There is a drain in the floor of our robot mop's water tank, opened only in the workshop. Please design its closure. Heights are upward from the underside of the tank's base, in mm.

- The drain's mouth is 7.8 across and narrows over the first 1.4 to a bore 6.8 across. This runs to 3.6; above it the hole is 4.7 across and opens into the tank at 5.2.
- The seal is a bought O-ring, 4.5 x 1.5, which has to end up in the 6.8 bore.
- Bosses for 2.2 mm countersunk screws lie 10 to each side of the drain.
- The base is 13 above the floor. The closure may hang down by 3 at most, so that sills pass.

Up to 50 mm of water stands on it, and it must not weep after being opened a few times. 60,000 a year.

Plate and plug are one ABS moulding, made in two plates without slides. The load is tiny, 50 mm of water, so the O-ring's squeeze decides the sizes.

The plug is 4.5 mm across where the ring sits. In the 6.8 mm bore that leaves 1.15 mm for a 1.5 mm ring, a squeeze of 23 %. Below it a collar, 6.5 mm across and 1.4 mm high, pushes the ring through the mouth into its bore and holds it there. The ring simply slips over the plug's tapered tip, so no groove has to be moulded.

The plug ends at 5.1 mm, level with the tank's side of the hole. A 2.2 mm core from its tip keeps its walls near 1.15 mm, so its sealing face doesn't sink.

The plate is 27 x 13 mm with rounded corners, just enough for two screws 20 mm apart. At 1.8 mm it takes the countersunk heads flush and hangs well within the 3 mm allowed.

The model, in FreeCAD:

```python
"""Service plate. z is up from the floor, so the underside of the tank's base lies at z = 13."""

import math
import FreeCAD as App
import Part
from FreeCAD import Vector

THIN = 1.8
DRAFT = 0.6
CLEAR_S = 2.5
SINK_D = 4.3
Z_BASE = 13
SERVICE_SCREW = 10
DRAIN_D = 4.5
GLAND_D, GLAND_W, LEAD_IN = 6.8, 2.2, (1.4, 20)  # for the drain's O-ring 4.5 x 1.5; the length and angle of the bore's lead-in, to ISO 3601-2


def tan(degrees):
    return math.tan(math.radians(degrees))


Z_GLAND = (Z_BASE + LEAD_IN[0], Z_BASE + LEAD_IN[0] + GLAND_W)
SIDES = (1, -1)


def slab(x0, x1, y0, y1, z0, z1, r):
    box = Part.makeBox(x1 - x0, y1 - y0, z1 - z0, Vector(x0, y0, z0))
    upright = [e for e in box.Edges if e.BoundBox.ZLength > (z1 - z0) / 2]
    return box.makeFillet(r, upright)


def post(centre, d, z0, z1, draft=DRAFT):
    """A round boss or cored hole, d across at z0."""
    high = abs(z1 - z0)
    way = Vector(0, 0, math.copysign(1, z1 - z0))
    return Part.makeCone(d / 2, d / 2 - high * tan(draft), high, Vector(centre[0], centre[1], z0), way)


def sunk(centre, z0, z1):
    """Countersunk hole for a 2.2 screw whose head lies at z0."""
    x, y = centre
    head = Part.makeCylinder(SINK_D / 2, 0.25, Vector(x, y, z0))
    sink = Part.makeCone(SINK_D / 2, CLEAR_S / 2, 0.9, Vector(x, y, z0 + 0.25))
    shank = Part.makeCylinder(CLEAR_S / 2, z1 - z0 - 1.15, Vector(x, y, z0 + 1.15))
    return head.multiFuse([sink, shank])


plate = slab(-13.5, 13.5, -6.5, 6.5, Z_BASE - THIN, Z_BASE, r=3.5)
r, collar, (z0, z1) = DRAIN_D / 2, GLAND_D / 2 - 0.15, Z_GLAND
# plugs the drain; its collar pushes the O-ring home
plate = plate.multiFuse([
    Part.makeCylinder(collar, z0 - Z_BASE, Vector(0, 0, Z_BASE)),
    Part.makeCylinder(r, z1 + 0.4 - z0, Vector(0, 0, z0)),
    Part.makeCone(r, r - 0.4, 1.1, Vector(0, 0, z1 + 0.4)),
]).removeSplitter()
plate = plate.cut(post((0, 0), 2.2, z1 + 2, Z_BASE + 0.3))
for s in SIDES:
    plate = plate.cut(sunk((s * SERVICE_SCREW, 0), Z_BASE - THIN, Z_BASE + 1))

result = plate.removeSplitter()
Part.show(result)
```
